We need the piece that carries the gearmotor of a belt-driven carriage and ties one end of its beam to a support. 150 a year, for a classroom.

Datum: motor shaft axis (x, positive towards the beam's middle), motor's mounting face (y, positive forwards), support's top (z).

- Shaft axis at z 18. The motor has an 11.9 mm pilot 3 long and two M3 threads, 6 deep, at x ±14, z 25. It sits behind the bracket.
- The support spans x -28 to 12, with T-slots at x -18 and 2.
- The beam, 30 wide, lies on the bracket, centred at y 43.5. M4 screws pass through both at x -18 and 2.
- The pulley's flanges are 23 across; its mid-plane is at y 17, and the belt pulls there with 80 N along x.
- If a limit switch fails, a stop finger on the carriage hits the bracket with 70 N. At the switch it stands at x 31, y 21.5 to 25, its lower end at z 1.

A motor face at right angles to a beam seat is an angle section, so I saw 46 mm off a 63.5 x 31.75 x 4 extrusion in 6063-T6, drill it and tumble its edges. No bending or welding is needed.

The long leg is the foot. It reaches under the beam, takes the two rail screws in 4.5 mm holes, and has a third M4 hole behind the beam, so the bracket stays put before the beam arrives.

The short leg has a 12 mm hole for the pilot and two 3.4 mm holes. Its 4 mm wall holds the whole 3 mm pilot. The pulley's flange clears the foot by 2.5 mm.

The belt's 80 N, 17 mm out, bends the leg across the pilot hole: 1,360 N mm / 53 mm³ = 26 MPa, which is low for this alloy.

The foot's inner end, at x 18, is the hard stop. It leaves 13 mm beyond the limit switch, and the finger overlaps the foot by 3 mm in height.

The part in CadQuery (millimetres):

```python
"""Motor bracket. Here x starts at the middle of its length and is positive away from the beam's middle, so the shaft axis is at x -5; y and z are as in the brief."""

import cadquery as cq

SIDES = (-1, 1)
CLEARANCE = {3: 3.4, 4: 4.5, 5: 5.5}
CELL = 20
FOOT_H = 6
PLANK_H = 40
BASE_TOP = FOOT_H + PLANK_H
SUPPORT_X = 140
SUPPORT_TOP = BASE_TOP + CELL
ANGLE_LONG, ANGLE_SHORT, ANGLE_T = ANGLE = (63.5, 31.75, 4)
BRACKET_L, BRACKET_X, BRACKET_Y, BRACKET_SCREW_Y = 46, 137, 178.5, 162
RAIL_Y = 135
RAIL_HOLES = (SUPPORT_X - CELL / 2, SUPPORT_X + CELL / 2)
MOTOR_X, PULLEY_Z = -132, 84
MOTOR_PILOT = 12
MOTOR_HOLES = (14, 7)


def angle_stock(length, foot, leg, wall):
    """Angle along x, its foot along y and its leg along z."""
    section = [(0, 0), (foot, 0), (foot, wall), (wall, wall), (wall, leg), (0, leg)]
    return cq.Workplane("YZ").polyline(section).close().extrude(length / 2, both=True)


def bracket_foot_holes(side):
    """The foot of an end bracket takes two rail screws and one of its own."""
    return [(side * (BRACKET_X - x), BRACKET_Y - y) for x, y in (*[(x, RAIL_Y) for x in RAIL_HOLES], (RAIL_HOLES[1], BRACKET_SCREW_Y))]


MOTOR_SEAT = (-BRACKET_X - MOTOR_X, PULLEY_Z - SUPPORT_TOP)
MOTOR_SCREWS = [(MOTOR_SEAT[0] + side * MOTOR_HOLES[0], MOTOR_SEAT[1] + MOTOR_HOLES[1]) for side in SIDES]

foot_holes = cq.Workplane("XY").pushPoints(bracket_foot_holes(-1)).circle(CLEARANCE[4] / 2).extrude(ANGLE_T)
motor_holes = (
    cq.Workplane("XZ")
    .pushPoints([MOTOR_SEAT]).circle(MOTOR_PILOT / 2).extrude(-ANGLE_T)
    .pushPoints(MOTOR_SCREWS).circle(CLEARANCE[3] / 2).extrude(-ANGLE_T)
)

bracket = angle_stock(BRACKET_L, *ANGLE).cut(foot_holes).cut(motor_holes)

result = bracket
```
